- 2,000 a year of a gripper finger that a 3 mm roller swings from 1.3 degrees past parallel to 90.8 degrees open.
- Datum: pivot axis, finger parallel; x outward, z forward.
- Pivot: bronze bush 4 x 6 x 8 on a 4 mm pin.
- Roller: moves along x -6, from z -6.8 (closed) to 5.9 (open). It pulls with 39 N at 0.5 MPa, 52 N at most, and must give 540 N mm at parallel with friction 0.1.
- Housing: slot 8.2 wide, floor at z -8.5 (-10.5 inward of x -3), front face at z 9.5; open, nothing may pass it.
- Roller fork: 9.4 mm between its cheeks, its floor 4.7 mm behind the roller's axis. The other finger's lever, mirrored about x -11.75, swings in it too.
- Jaw: two M3 screws along x, at z 18 and 25. Inner face no further in than x -2.75; tip within z 35.
- Knock: 100 N at z 25, from any side.
- With the pin out, it must come off its roller, which stays put. Greased, some dust.

The grip moment shapes the root. A straight slot lies 60 degrees off the x axis, its line 2 mm ahead of the pivot. The roller then acts at (6 - 2 sin 60°) / cos 60° = 8.54 mm, and 39 N gives 557 N mm after friction. The slot is open at the lever's tip, so the finger slides off.

At 52 N of pull the flank carries 52 / cos 60° = 104 N on a line, which calls for a hard surface. The finger is milled from 16MnCr5 flat bar, its root case-hardened, then sides, bush seat and flanks ground. The slot ends in a 3.1 mm drilled root, where the wheel runs out.

The bar is 5 x 8 mm. A knock inward loads the slot's thin prong with 2,500 / 8.85 = 283 N, or 283 x 3.5 / (8 x 1.56² / 6) = 305 MPa.

The part in CadQuery (millimetres):

```python
"""Finger."""

from math import acos, atan2, cos, degrees, hypot, radians, sin
import cadquery as cq

LEAD_IN = 0.3  # chamfer on the root's edges, the bush seat and the slot's mouth
THREAD_MOUTH = 0.1  # countersink beyond a thread's major radius
BUSH_D = 6
FINGER_L, FINGER_T, FINGER_W, FINGER_OFFSET = 29.5, 5, 8, 1
TIP_L, TIP_FLAT, TIP_CORNER = 2.3, 0.8, 0.6
JAW_THREAD, JAW_FROM_TIP, JAW_PITCH = 3, 4.5, 7  # M3 x 0.5 for the user's jaws
HUB_R, HUB_BLEND = 4.5, 3.5
ROOT_L = 7  # up to here the edges have a lead-in for the housing's slot
LEVER_ANGLE, LEVER_L, LEVER_END_R, LEVER_TIP = 60, 8.2, 3.2, 10  # the lever points inward and rearward
LEVER_SHIFT = 0.2  # its end lies ahead of the slot's line, which thickens the opening prong
CAM_OFFSET = 2  # the slot's line passes ahead of the pivot, so that it wedges hardest where the fingers grip
CAM_FROM, CAM_ROOT_D, CAM_W = 5.35, 3.1, 3.05  # slot for the roller, open at the lever's tip
JAW_HOLES = [FINGER_L - JAW_FROM_TIP - k * JAW_PITCH for k in range(2)]


def polar(r, angle, centre=(0, 0)):
    return centre[0] + r * cos(radians(angle)), centre[1] + r * sin(radians(angle))


def finger_body(blend=HUB_BLEND):
    """Bar, hub and cam lever."""
    end = on_lever(LEVER_L, -LEVER_SHIFT)
    way, flank = degrees(atan2(end[1], end[0])), degrees(acos((HUB_R - LEVER_END_R) / hypot(*end)))
    inner, outer = FINGER_OFFSET - FINGER_T / 2, FINGER_OFFSET + FINGER_T / 2
    bar = (
        cq.Workplane("XZ")
        .polyline([(inner, 0), (outer, 0), (outer, FINGER_L - TIP_L), (FINGER_OFFSET + TIP_FLAT / 2, FINGER_L),
                   (FINGER_OFFSET - TIP_FLAT / 2, FINGER_L), (inner, FINGER_L - TIP_L)])
        .close()
        .extrude(FINGER_W / 2, both=True)
        .edges("|Y").edges("not <Z").fillet(TIP_CORNER)
    )
    lever = (
        cq.Workplane("XZ")
        .moveTo(*polar(HUB_R, way - flank))
        .lineTo(*polar(LEVER_END_R, way - flank, end))
        .threePointArc(polar(LEVER_END_R, way, end), polar(LEVER_END_R, way + flank, end))
        .lineTo(*polar(HUB_R, way + flank))
        .threePointArc(polar(HUB_R, way + 180), polar(HUB_R, way - flank))
        .close()
        .extrude(FINGER_W / 2, both=True)
    )
    beyond_tip = (
        cq.Workplane("XZ")
        .polyline([on_lever(LEVER_TIP, -HUB_R), on_lever(LEVER_TIP, HUB_R),
                   on_lever(LEVER_TIP + HUB_R, HUB_R), on_lever(LEVER_TIP + HUB_R, -HUB_R)])
        .close()
        .extrude(FINGER_W, both=True)
    )
    corners = cq.selectors.BoxSelector((inner - 0.1, -FINGER_W, 1), (outer + 0.1, FINGER_W, HUB_R))
    return bar.union(lever).edges("|Y").edges(corners).fillet(blend).cut(beyond_tip)


def on_lever(along, across=0):
    """A point of the finger, in x and z, from its place along and across the cam slot."""
    return polar(across - CAM_OFFSET, 270 + LEVER_ANGLE, polar(along, 180 + LEVER_ANGLE))


def cam_flanks(width=CAM_W):
    """In along one flank from the flared mouth, and out along the other."""
    flank = [(LEVER_TIP + LEAD_IN, width / 2 + 2 * LEAD_IN), (LEVER_TIP - LEAD_IN, width / 2), (CAM_FROM, width / 2)]
    return [on_lever(a, c) for a, c in flank] + [on_lever(a, -c) for a, c in flank[::-1]]


def cam_slot():
    """Open, so that a finger slides off its roller once its pin is out; the drilled root lets the grinding wheel run out."""
    root = cq.Workplane("XZ").moveTo(*on_lever(CAM_FROM)).circle(CAM_ROOT_D / 2).extrude(FINGER_W, both=True)
    return cq.Workplane("XZ").polyline(cam_flanks()).close().extrude(FINGER_W, both=True).union(root)


# The root is chamfered, and the bar keeps its square edges
body = finger_body()
above_root = cq.Workplane("XY", origin=(0, 0, ROOT_L)).box(4 * HUB_R, 2 * FINGER_W, FINGER_L, centered=(True, True, False))
finger = body.faces("|Y").edges().chamfer(LEAD_IN).union(body.intersect(above_root))

# Cam slot
finger = finger.cut(cam_slot())

# Seat for the bush
for plane, y in (("XZ", -FINGER_W / 2), ("ZX", FINGER_W / 2)):
    finger = (
        finger.copyWorkplane(cq.Workplane(plane, origin=(0, y, 0)))
        .pushPoints([(0, 0)])
        .cskHole(BUSH_D, BUSH_D + 2 * LEAD_IN, 90, depth=FINGER_W)
    )

# M3 threads for the user's jaw
finger = (
    finger.copyWorkplane(cq.Workplane("YZ", origin=(FINGER_OFFSET + FINGER_T / 2, 0, 0)))
    .pushPoints([(0, z) for z in JAW_HOLES])
    .cskHole(JAW_THREAD, JAW_THREAD + 2 * THREAD_MOUTH, 90, depth=FINGER_T)
)

result = finger
```
